This piece joins three pairs of rods to a charging head in front of it. Datum: the centre of the joints' plane; y back, z up (mm).

- Three axles, tangential at radius 28, every 120° from the top: waist 8 × 8.5, 45° shoulders, collars 11.5 to ±10. Each has a clamping cap, 23 × 12, with M3 screws at radius 21 and 35.
- Electronics box: back face at y -18. Two M3 × 40 screws at x ±17, z 6 run through it into nuts at y -31.5.
- Head's post: 11 wide, ledge at z 41, shoulder at y -26, M3 thread at x 0, y -20.
- Cable grommet on the centre line: 14.4 across, 5 thick, back at y 8; cables pull it rearward.
- Load: 25 N rearward from the head; up to 130 N at an axle.
- Five a year.

Everything fastens along y except the post's screw, so the platform is a flat star with its rear face on the printer's bed. The axle seats then open upward. PLA with five walls suits five a year.

The plate is 10.8 mm deep. A half seat for the collars takes almost 6 mm of it; behind the screws, 4 mm pockets hold lock nuts on 6.8 mm of plastic. Pockets that open onto the bed get their roofs in single bridged layers, so they need no support. The front face stands 0.2 mm behind the axles' centres, which lets the caps squeeze the waists.

The head rests on three points. Two struts, 8 mm across, reach the box, and a bar 5.6 mm thick lies on the post's ledge. The bar is about 38 mm above the struts, a long base against tipping.

The middle window is 14 mm across, so it squeezes the grommet. A lip behind it, open to 11.6 mm, stops the grommet when the cables pull.

The part in CadQuery (millimetres):

```python
"""Platform."""

import math

import cadquery as cq

FIT = 0.2                                   # play of a printed fit
LEAD = 0.4                                  # lead-in chamfer
CLEAR = {2: 2.3, 2.5: 2.8, 3: 3.4}          # clearance holes
HEAD_ROOM = {2: 4.2, 2.5: 4.9, 3: 6.2}      # counterbores
LOCK_NUT_H, NUT_POCKET = 4, 5.7             # ISO 10511 M3; pocket of an M3 nut, across flats
LAYER = 0.2                                 # of the prints
LIMBS = (0, -120, 120)
PLATFORM_R = 28
SPLIT = 0.2                                 # each half of a clamp stands back so far
WAIST_D = 8
WAIST_X = 4.25
COLLAR_D = 11.5
COLLAR_X = 10
PLATE_T, ARM_W, ARM_ROOT, WINDOW_D = 11, 12, 19, 14
PAD_SCREW = 7
PAD_L = 23
STRUT_X, STRUT_D, STRUT_SINK = 17, 8, 6     # struts to the board box
GROMMET_SEAT = 8
GROMMET_LIP = 1.2
HEAD_AT = cq.Vector(0, -27, 6)
POST_W = 11
POST_TOP = 40.6
BAR_T = 5.6
BAR_END = 1
BAR_SCREW_Y = 7
BOX_D = 9


def bridged_roof(seats, d, wide):
    """Two steps of one layer each, so that a pocket that opens onto the printer's bed gets its roof without support."""
    first = seats.rect(wide, CLEAR[d]).extrude(LAYER)
    second = seats.rect(CLEAR[d], CLEAR[d]).extrude(2 * LAYER)
    return first.union(second)


def axle_seat():
    """The seat of a cross axle along x: it grips the waist and takes the shoulders."""
    x, r, wide = WAIST_X - FIT / 2, WAIST_D / 2, COLLAR_D / 2 + FIT
    side = [(x, r), (x + wide - r, wide), (COLLAR_X, wide), (COLLAR_X, 0)]
    return (
        cq.Workplane("XY", origin=(0, 0, PLATFORM_R))
        .polyline([(-u, v) for u, v in side] + side[::-1])
        .close()
        .revolve(360, (0, 0, 0), (1, 0, 0))
    )


PLATFORM_NUT_Y = PLATE_T - LOCK_NUT_H
BAR_SEAT = POST_TOP - 3

top = HEAD_AT.z + POST_TOP
depth = SPLIT - PLATE_T
roots = []
for k in range(3):
    a = math.radians(120 * k)
    for s in (1, -1):
        u = s * ARM_W / 2
        roots.append((u * math.cos(a) - ARM_ROOT * math.sin(a), u * math.sin(a) + ARM_ROOT * math.cos(a)))

platform = (
    cq.Workplane("XZ", origin=(0, SPLIT, 0))
    .polyline(roots)
    .close()
    .extrude(depth)
    .polarArray(PLATFORM_R - 2, 90, 360, 3)
    .slot2D(PAD_L + 4, ARM_W)
    .extrude(depth)
    .pushPoints([(0, (PLATFORM_R + top) / 2)])
    .rect(ARM_W, top - PLATFORM_R)
    .extrude(depth)
    .pushPoints([(0, HEAD_AT.z)])
    .slot2D(2 * STRUT_X + STRUT_D + 1, STRUT_D + 1)
    .extrude(depth)
    .pushPoints([(0, 0)])
    .circle(WINDOW_D / 2 - GROMMET_LIP)
    .cutBlind(depth)
    .pushPoints([(0, 0)])
    .circle(WINDOW_D / 2)
    .cutBlind(SPLIT - GROMMET_SEAT)
    .edges(cq.selectors.NearestToPointSelector((0, SPLIT, 0)))
    .chamfer(LEAD)
)

# the bar that reaches forward to the head's post
bar_y = HEAD_AT.y + BAR_END + FIT
bar = cq.Workplane("XY", origin=(-POST_W / 2, bar_y, top - BAR_T)).box(
    POST_W, SPLIT - bar_y, BAR_T, centered=False
)
platform = platform.union(bar).faces(">Y").edges(">Z").fillet(2)
bar_sink = top - HEAD_AT.z - BAR_SEAT
platform = (
    platform.copyWorkplane(cq.Workplane("XY", origin=(0, 0, top)))
    .pushPoints([(0, HEAD_AT.y + BAR_SCREW_Y)])
    .cboreHole(CLEAR[3], HEAD_ROOM[3], bar_sink, depth=BAR_T + bar_sink)
)

strut_points = [(s * STRUT_X, 0) for s in (1, -1)]
struts = (
    cq.Workplane("XZ", origin=(0, SPLIT, HEAD_AT.z))
    .pushPoints(strut_points)
    .circle(STRUT_D / 2)
    .extrude(SPLIT - HEAD_AT.y - BOX_D)
)
strut_seats = cq.Workplane("XZ", origin=(0, PLATE_T - STRUT_SINK, HEAD_AT.z)).pushPoints(strut_points)
platform = (
    platform.union(struts)
    .copyWorkplane(cq.Workplane("ZX", origin=(0, PLATE_T, 0)))
    .pushPoints([(HEAD_AT.z, s * STRUT_X) for s in (1, -1)])
    .cboreHole(CLEAR[3], HEAD_ROOM[3], STRUT_SINK, depth=30 + STRUT_SINK)
    .cut(bridged_roof(strut_seats, 3, HEAD_ROOM[3] - 0.6))
)

pad_z = [PLATFORM_R + s * PAD_SCREW for s in (1, -1)]
pad_holes = (
    cq.Workplane("XZ")
    .pushPoints([(0, z) for z in pad_z])
    .circle(CLEAR[3] / 2)
    .extrude(-PLATE_T)
)
nut_pockets = (
    cq.Workplane("XZ", origin=(0, PLATFORM_NUT_Y, 0))
    .pushPoints([(0, z) for z in pad_z])
    .polygon(6, NUT_POCKET / math.cos(math.pi / 6))
    .extrude(-LOCK_NUT_H)
)
nut_seats = cq.Workplane(
    cq.Plane(origin=(0, PLATFORM_NUT_Y, 0), xDir=(0, 0, 1), normal=(0, -1, 0))
).pushPoints([(z, 0) for z in pad_z])
pad_cuts = pad_holes.union(nut_pockets).union(bridged_roof(nut_seats, 3, NUT_POCKET))
for limb in LIMBS:
    for tool in (axle_seat(), pad_cuts):
        platform = platform.cut(tool.rotate((0, 0, 0), (0, 1, 0), limb))

result = platform
```
